- Closes the rear of a sealed motor can inside a pool robot's brush roller, watertight at 3 m.
- Datum: can axis, with angles from the side where the lead leaves.
- The can's mouth has a 38.4 mm bore and a flat flange 54.4 mm across. The roller turns round it at 55.6 mm.
- On the other side is a support with a flat wall and a 30 mm hole on the axis. Three 2.9 mm screws, on radius 24.4 at 55°, 180° and 305°, pass from can to support and clamp the cap between them. Up to 5 mm is free there.
- Water passages 8 mm wide at 90° and 270°, from radius 23.6 outward, must stay open.
- The motor's lead leaves through an M12 gland, 3 mm off the axis at 0°.
- The motor's terminals end 11 mm inside the mouth.
- The joint passes up to 2.9 N m.
- 40,000 a year.

Everything sits in a stack: the three screws clamp can, cap and support at once. The cap is a 3 mm disc as wide as the can's flange. At 2.9 N m the joint passes 2.9/(3 × 0.0244) = 40 N at each screw.

A 38 x 2 mm O-ring seals against the flange, inside the screw circle, so no screw hole needs a seal. Its groove is 1.54 mm deep and squeezes the ring by 23%. At 3 m the water presses the cap on with 0.03 × π × 20² = 38 N, which helps the seal.

A 38 mm spigot, 4 mm long, centres the cap in the can. On the other face a low ring, 29.8 mm across, centres it in the support's hole and surrounds the gland. Two notches continue the water passages.

Glass-filled PP is stiff and takes up little water. The injection mould forms spigot and groove on the same core.

The part in CadQuery (millimetres):

```python
"""Drive cap, built about the can's axis as z: x points to the side where the lead leaves, y up. The support's wall is at z = 36, the can's mouth at z = 39."""

import math
import cadquery as cq

SIDES = (-1, 1)  # toward 270° and 90°
FINE_DRAFT = 0.6  # degrees, on the notches
CLEAR = {2.9: 3.2, 3.5: 3.9, 4.2: 4.6}
RING_GROOVE = 0.77
SUPPORT_CUP_END = 36
PORT_WIDTH = 8
CAP_T = 3
CAN_EAR_R = 27.2
CAN_MOUTH = SUPPORT_CUP_END + CAP_T
CAN_SCREWS = [(24.4 * math.cos(a), 24.4 * math.sin(a)) for a in map(math.radians, (55, 180, 305))]  # uneven, so that the ports line up
CAN_RING, CAN_GLAND_AT = (38, 2), (3, 0)


def bore(d, z0, z1, at=((0, 0),)):
    """Plain holes from z0 to z1."""
    return cq.Workplane("XY", origin=(0, 0, z0)).pushPoints(at).circle(d / 2).extrude(z1 - z0)


def flood_ports(r, root, tip):
    """Notches at the top and the bottom of a rim, from this radius outward."""
    outline = (
        cq.Sketch()
        .push([(0, side * (r + 4)) for side in SIDES])
        .rect(PORT_WIDTH, 8)
        .reset()
        .vertices()
        .fillet(1.5)
    )
    return cq.Workplane("XY", origin=(0, 0, root)).placeSketch(outline).extrude(tip - root, taper=FINE_DRAFT)


groove, spigot = CAN_MOUTH - RING_GROOVE * CAN_RING[1], CAN_RING[0] / 2
profile = [
    (0, SUPPORT_CUP_END),
    (13, SUPPORT_CUP_END),
    (13.1, SUPPORT_CUP_END - 2),
    (14.6, SUPPORT_CUP_END - 2),
    (14.9, SUPPORT_CUP_END),
    (CAN_EAR_R, SUPPORT_CUP_END),
    (CAN_EAR_R - 0.1, CAN_MOUTH),
    (spigot + 2.7, CAN_MOUTH),
    (spigot + 2.65, groove),
    (spigot, groove),
    (spigot - 0.05, CAN_MOUTH + 3.5),
    (spigot - 0.5, CAN_MOUTH + 4),
    (spigot - 2, CAN_MOUTH + 4),
    (spigot - 2.1, CAN_MOUTH),
    (0, CAN_MOUTH),
]

result = (
    cq.Workplane("XZ")
    .polyline(profile)
    .close()
    .revolve(360, (0, 0, 0), (0, 1, 0))
    .cut(bore(CLEAR[2.9], SUPPORT_CUP_END, CAN_MOUTH, CAN_SCREWS))
    .cut(bore(12.2, SUPPORT_CUP_END, CAN_MOUTH, [CAN_GLAND_AT]))  # M12 gland
    .cut(flood_ports(CAN_EAR_R - 3.6, CAN_MOUTH, SUPPORT_CUP_END))
)
```
